A DC servo motor needs 1,000 shafts a year, each carrying 100 N m at peak from its armature to a clamping coupling, with 1500 N across the coupling end at station -29 mm. In stations from the mounting face, rearward positive, the neighbours are: the coupling on 32 k6 from -58 to 0, with an M12 centre thread; a seal sleeve of 35 mm bore, 1.5 to 16; bearings of 35 mm bore, 20 to 41, and 30 mm bore, 378 to 394, each held by a 1.5 mm circlip; steel sheets and end rings of 45 mm bore, 106 to 288; a commutator of 40 mm bore, 324 to 365; and a tachogenerator rotor of 18 mm bore from 399 to 436, clamped by an M8 stub with a 10 mm pilot. The sheets have no keyway.

Everything behind the front bearing is pushed on from the rear, so the diameters fall from a 50 mm collar at 100 to 106 mm, which stops the front end ring. The steps behind it are 45, 44, 40, 37, 30 and 18 mm.

Peak torque puts 100 / 0.0225 = 4.4 kN on the core seat. Without a keyway it must grip by fit, so the seat is knurled and its crests ground to 45.08 mm, 0.08 mm over the bores. A 2 mm cone at its rear end leads the sheets on.

The front circlip groove, 33 mm across, sees 1500 x 49 / 3528 = 21 MPa in bending and, at peak torque, 100,000 / 7056 = 14 MPa in torsion: together √(21² + 3 x 14²) = 32 MPa. Its sharp corners raise the bending about fivefold and the torsion threefold, to √(105² + 3 x 42²) = 128 MPa. Turned C45 of this size bears about 200 MPa in endless reversal, so plain C45 is enough. The shaft is turned, then ground between centres, which keeps the seats on one axis. It ends at 435 mm, 1 mm inside the tachogenerator's rotor, so that the stub clamps the rotor and not the shaft's end.

The part in OpenSCAD (millimetres):

```openscad
// Shaft.

$fn = 96;

SHIELD_L = 92;
YOKE_L = 210;
EDGE = 0.5;  // lead-in on the shaft's steps
KNURL = 0.08;  // what the ground crests of the shaft's knurl stand over the bores that they grip
K_FIT = 0.01;  // the middle of a k band, over the nominal size
CORE_L = 170;
CORE_AT = SHIELD_L + (YOKE_L - CORE_L) / 2;
CORE_BORE = 45;
CORE_SEAT_D = CORE_BORE + KNURL;
END_RING_T = 6;
COMMUTATOR_AT = 324;
COMMUTATOR_BORE = 40;
COMMUTATOR_SEAT_D = COMMUTATOR_BORE + 0.04;
TRACK_W = 36;
RISER_W = 5;
FRONT_BEARING = [35, 80, 21];
REAR_BEARING = [30, 62, 16];
FRONT_BEARING_AT = 20;
REAR_BEARING_AT = 378;
CLIP_SLOT = 1.6;
FRONT_CLIP_GROOVE = 33;
REAR_CLIP_GROOVE = 28.6;
CLIP_GROOVES = [
    [FRONT_CLIP_GROOVE, FRONT_BEARING_AT - CLIP_SLOT],
    [REAR_CLIP_GROOVE, REAR_BEARING_AT + REAR_BEARING[2]]
];
END_D = 32;
END_L = 58;
END_TAP = 28;
END_SINK_D = 19;
FRONT_SHOULDER_D = 45;
COLLAR_D = 50;
COLLAR_W = 6;
COLLAR_END = CORE_AT - END_RING_T;
CORE_SEAT_END = CORE_AT + CORE_L + END_RING_T + 2;  // knurled under the sheets and both end rings; drawn as a plain cylinder over the crests
BACK_D = 44;
COMMUTATOR_SEAT_END = COMMUTATOR_AT + RISER_W + TRACK_W + 1;
REAR_SHOULDER_D = 37;
TACHO_SEAT_D = 18;
TACHO_SEAT_AT = 399;
SHAFT_END_AT = 435;
STUB_PILOT = [10, 6];  // diameter and depth
STUB_SINK_D = 12;
STUB_TAP = 22;
STUB_THREAD = [8, 18];
PITCH = [[8, 1.25], [12, 1.75]];
eps = 0.01;

function lean(length, angle) = length * tan(angle);

function drilled_depth(d, depth) = depth + 3 * lookup(d, PITCH);

// A blind tapped hole that goes down from the origin, with its pilot hole and the drill's point.
module tapped(d, depth) {
    core = (d - lookup(d, PITCH)) / 2;
    end = drilled_depth(d, depth);
    rotate_extrude()
        polygon([
            [0, 1], [d / 2, 1], [d / 2, -depth], [core, -depth],
            [core, -end], [0, -end - lean(core, 20)]
        ]);
}

// A 60 degree countersink that narrows from d at the origin to bottom_d below it.
module sink(d, bottom_d) {
    h = (d - bottom_d) / 2 / lean(1, 30);
    translate([0, 0, -h])
        cylinder(h = h + eps, r1 = bottom_d / 2, r2 = d / 2 + lean(eps, 30));
}

// Diameter and rear end of each step of the shaft, from the drive end.
steps = [
    [END_D + K_FIT, 0],
    [FRONT_BEARING[0] + K_FIT, FRONT_BEARING_AT + FRONT_BEARING[2]],
    [FRONT_SHOULDER_D, COLLAR_END - COLLAR_W],
    [COLLAR_D, COLLAR_END],
    [CORE_SEAT_D, CORE_SEAT_END],
    [BACK_D, COMMUTATOR_AT],
    [COMMUTATOR_SEAT_D, COMMUTATOR_SEAT_END],
    [REAR_SHOULDER_D, REAR_BEARING_AT],
    [REAR_BEARING[0] + K_FIT, TACHO_SEAT_AT],
    [TACHO_SEAT_D - 0.02, SHAFT_END_AT]
];

// The points where a step of diameter d meets the next one at z.
function step_points(d, z, next_d) =
    next_d > d
        ? [[d / 2, z], [next_d / 2 - EDGE, z], [next_d / 2, z + EDGE]]
    : d == CORE_SEAT_D  // a cone that leads the sheets on
        ? [[d / 2, z - 2], [next_d / 2, z]]
    : [[d / 2, z - EDGE], [d / 2 - EDGE, z], [next_d / 2, z]];

// The shaft's outline, with a lead-in on each step.
module shaft_profile() {
    first_r = steps[0][0] / 2;
    last_r = steps[len(steps) - 1][0] / 2;
    polygon([
        [0, -END_L],
        [first_r - 1, -END_L],
        [first_r, 1 - END_L],
        for (i = [0 : len(steps) - 2])
            each step_points(steps[i][0], steps[i][1], steps[i + 1][0]),
        [last_r, SHAFT_END_AT - EDGE],
        [last_r - EDGE, SHAFT_END_AT],
        [0, SHAFT_END_AT]
    ]);
}

module shaft() {
    difference() {
        rotate_extrude() shaft_profile();

        for (groove = CLIP_GROOVES)
            rotate_extrude()
                translate([groove[0] / 2, groove[1]])
                    square([groove[0] / 2, CLIP_SLOT]);

        translate([0, 0, -END_L]) rotate([180, 0, 0]) {
            tapped(12, END_TAP);
            sink(END_SINK_D, 10);
        }

        translate([0, 0, SHAFT_END_AT]) {
            tapped(STUB_THREAD[0], STUB_TAP);
            translate([0, 0, -STUB_PILOT[1]])
                cylinder(h = STUB_PILOT[1] + eps, d = STUB_PILOT[0]);
            sink(STUB_SINK_D, STUB_PILOT[0]);
        }
    }
}

shaft();
```
